An aluminium electrode 5 mm thick is held to insulating posts in a plasma chamber. We need the insulator that presses it down at each post.

1. Datum is the electrode's free face. The post's spigot, 9 mm across, stands 3 mm proud of it through a 10.5 mm hole.
2. An earthed M4 stud runs up the middle and ends 21 mm above the face. Washer, springs and nuts take 8.8 mm of that.
3. Pass 380 N from a washer 9 mm across to the electrode, never to the spigot.
4. Insulate the electrode from the stud at up to 1.4 kV.
5. The electrode reaches about 120 °C and slides slightly as it grows.
6. Surroundings: vacuum and oxygen plasma.
7. Quantity: 1,600 a year.

Oxygen plasma eats polymers, and a polymer would creep under 380 N at 120 °C. Alumina does neither. At 1,600 a year a press tool is worthwhile, so the cap is dry pressed and fired. All its features lie along one axis to suit the press.

The cap is 14 mm across and 8 mm high. A socket 3.5 mm deep takes the 3 mm of spigot with 0.5 mm to spare, so the force can only reach the electrode. At 9.4 mm across it is loose enough to be used as fired.

The rim bears outside the 10.5 mm hole on about 46 mm², which gives 8 MPa on the aluminium. Above the socket, 4.5 mm of ceramic carries the washer; its shear is 380 / (π × 9.4 × 4.5) = 2.9 MPa.

A 5 mm bore clears the stud. The shortest surface path to it, through the socket, is about 6 mm.

The part in OpenSCAD (millimetres):

```openscad
// Standoff cap.

$fn = 96;

STANDOFF_SPIGOT = 9;
STANDOFF_BORE = 5;
// the caps clear the spigots, and press the electrode on its standoffs
STANDOFF_CAP_D = 14;
STANDOFF_CAP_H = 8;
STANDOFF_CAP_SOCKET = 3.5;
EDGE = 0.5;
eps = 0.01;

// upright rod with both rims chamfered
module chamfered_rod(d, h, edge) {
    hull() {
        cylinder(d = d - 2 * edge, h = h);
        translate([0, 0, edge])
            cylinder(d = d, h = h - 2 * edge);
    }
}

difference() {
    chamfered_rod(STANDOFF_CAP_D, STANDOFF_CAP_H, EDGE);

    // spigot socket
    translate([0, 0, -eps])
        cylinder(d = STANDOFF_SPIGOT + 0.4, h = STANDOFF_CAP_SOCKET + eps);

    // through bore
    translate([0, 0, -eps])
        cylinder(d = STANDOFF_BORE, h = STANDOFF_CAP_H + 2 * eps);
}
```
